A server supply's steel chassis is open at the top and rear. This part closes both, lets cooling air in at the rear and can be taken off for repair.

Datum: chassis lower left front corner; x right, y rearward, z up, in mm.
- Chassis 86 wide, 196 long, 40 high; wall inner faces at x 0.8 and 85.2.
- Full-height fan at x 42.5–82.5, y 0.8–28.8.
- Right wall has a top lip, x 82.8–86, to y 35.
- Threaded ledge under the front: M3 at (33, 5.5), top face z 39.2.
- M3 countersunk screws come through both walls at y 40.5 and 186, z 33.
- Right wall slot y 128.5–140.5, down to z 28; notches in both walls' rear edges, z 14.8–19.2.
- A circuit board leaves the rear at z 5–6.6.
- Earthing strip beneath: 2.5 rivets at (23.5, 14.5) and (29.5, 14.5); 5.5-wide arches rise through at x 21 and 32, y 29.6–38.9.
- Air: at least 4.7 l/s.
- 300,000 a year.

Roof, side flanges and rear grille fold from one blank of 0.8 mm galvanised steel in a progressive die.

The fan fills the full height, so the roof is cut away round it with 0.3 mm of play. The flanges reach down inside the walls to z 29 and carry tapped collars, so the side screws pull wall and flange together and their heads stay flush.

The cover goes on from above and slides 0.9 mm forward. That brings two ears on the grille into the notches of the walls. A 10 mm tab drops through the right wall's slot and lies flush with its outside.

The grille has 65 holes of 5 × 4.5 mm with 1.2 mm webs. They open about 1,450 mm², so 4.7 l/s enters at roughly 3.2 m/s. The grille ends at z 8, clear of the board.

Two windows, 6.8 mm wide, let the arches through with 0.65 mm each side.

The model, in CadQuery:

```python
"""Cover."""

import cadquery as cq

width, length, height = 86, 196, 40
sheet, bend_r = 0.8, 0.8
corner = sheet + bend_r
relief = 1
wall_top = height - corner
lip_w, lip_end = 3.2, 35                      # the right wall's lips beside the fan
flange_z = 29                                 # lower edge of the cover's flanges
key_y, key_w, key_z = 134.5, 10, 28.5         # the cover's tab in the right wall
side_screw_y, side_screw_z = (40.5, 186), 33
top_screw = (33, 5.5)
sunk_d, sunk_hole, collar_h = 4.8, 3.6, 1
ear_z, ear_h = 17, 3.6                        # the grille's ears in notches of the walls
left_slot_y, left_slot_l = 166, 15
rear_slot_x, rear_slot_w = 14.5, 3
grille_z, vent, vent_pitch, vent_count = 8, (5, 4.5), (6.2, 5.7), (13, 5)
fan_x = 62.5
fan_size = 40
fan_depth = 28
fan_play = 0.3
rivet_seat = (3.8, 2.6)
finger_x = (21, 32)
window_y, slot_y, window_w = (29, 39.5), (42, 45.2), 6.8
comb_y = (11, 18)
comb_pitch = 6

comb_rivets = [(sum(finger_x) / 2 + s * comb_pitch / 2, sum(comb_y) / 2) for s in (-1, 1)]


def block(x, y, z):
    return cq.Workplane(origin=(x[0], y[0], z[0])).box(
        x[1] - x[0], y[1] - y[0], z[1] - z[0], centered=False
    )


def about(centre, size):
    return centre - size / 2, centre + size / 2


def folded(outside, inside, bends):
    """Sheet left between two blocks, given by their x, y and z spans, with rounded bends."""
    hollow = block(*inside).edges(bends).fillet(bend_r)
    return block(*outside).edges(bends).fillet(corner).cut(hollow)


inner, rear = (sheet + corner, width - sheet - corner), length - corner - relief
fan_left = fan_x - fan_size / 2 - fan_play

cover = folded(
    ((sheet, width - sheet), (0, rear), (flange_z, height)),
    ((2 * sheet, width - 2 * sheet), (0, rear), (flange_z, height - sheet)),
    "|Y and >Z",
)
cover = (
    cover
    .cut(block((fan_left, width), (0, sheet + fan_depth + fan_play), (0, height)))
    .cut(block((width - lip_w - fan_play, width), (0, lip_end + fan_play), (0, height)))
    .cut(block((0, inner[0]), (0, sheet + relief), (0, height)))
    .cut(block((inner[1] - relief, width), about(key_y, key_w + 2 * relief), (0, height)))
    .cut(block((0, inner[0]), about(left_slot_y, left_slot_l), (wall_top - relief, height)))
)

# The tab that keys the cover into the right wall
key = folded(
    ((inner[1] - relief, width), about(key_y, key_w), (key_z, height)),
    ((inner[1] - relief, width - sheet), about(key_y, key_w), (key_z, height - sheet)),
    ">X and >Z",
)
cover = cover.union(key.edges("|X").edges("<Z").fillet(2))

# Rear grille
grille = folded(
    (inner, (rear, length), (grille_z, height)),
    (inner, (rear, length - sheet), (grille_z, height - sheet)),
    ">Y and >Z",
)
vents = (
    cq.Workplane("XZ", origin=(width / 2, length, (grille_z + wall_top - 0.5) / 2))
    .rarray(*vent_pitch, *vent_count)
    .rect(*vent)
    .extrude(sheet)
    .edges("|Y")
    .fillet(0.5)
)
cover = (
    cover
    .union(grille)
    .union(block((0, width), (length - sheet, length), about(ear_z, ear_h)))
    .cut(block(about(rear_slot_x, rear_slot_w), (rear, length), (wall_top - 0.5, height)))
    .cut(vents)
)

# Windows for the earthing fingers, and the slots behind them
for y in (window_y, slot_y):
    cover = cover.cut(
        cq.Workplane(origin=(0, 0, height))
        .pushPoints([(x, sum(y) / 2) for x in finger_x])
        .rect(window_w, y[1] - y[0])
        .extrude(-sheet)
        .edges("|Z")
        .fillet(0.4)
    )

# Countersinks for the roof screw and the comb's rivets
for points, (d, hole) in (([top_screw], (sunk_d, sunk_hole)), (comb_rivets, rivet_seat)):
    cover = (
        cover.faces(">Z")
        .workplane(origin=(0, 0, height))
        .pushPoints(points)
        .cskHole(hole, d, 90)
    )

# Collars, tapped M3, in the second sheet under each screw
for x, way in ((sheet, 1), (width - sheet, -1)):
    screws = [(y, side_screw_z) for y in side_screw_y]
    depth = way * (sheet + collar_h)
    wall = cq.Workplane("YZ", origin=(x, 0, 0))
    cover = (
        cover
        .union(wall.pushPoints(screws).circle((3 + sheet) / 2).extrude(depth))
        .cut(wall.pushPoints(screws).circle(3 / 2).extrude(depth))
    )

result = cover
```
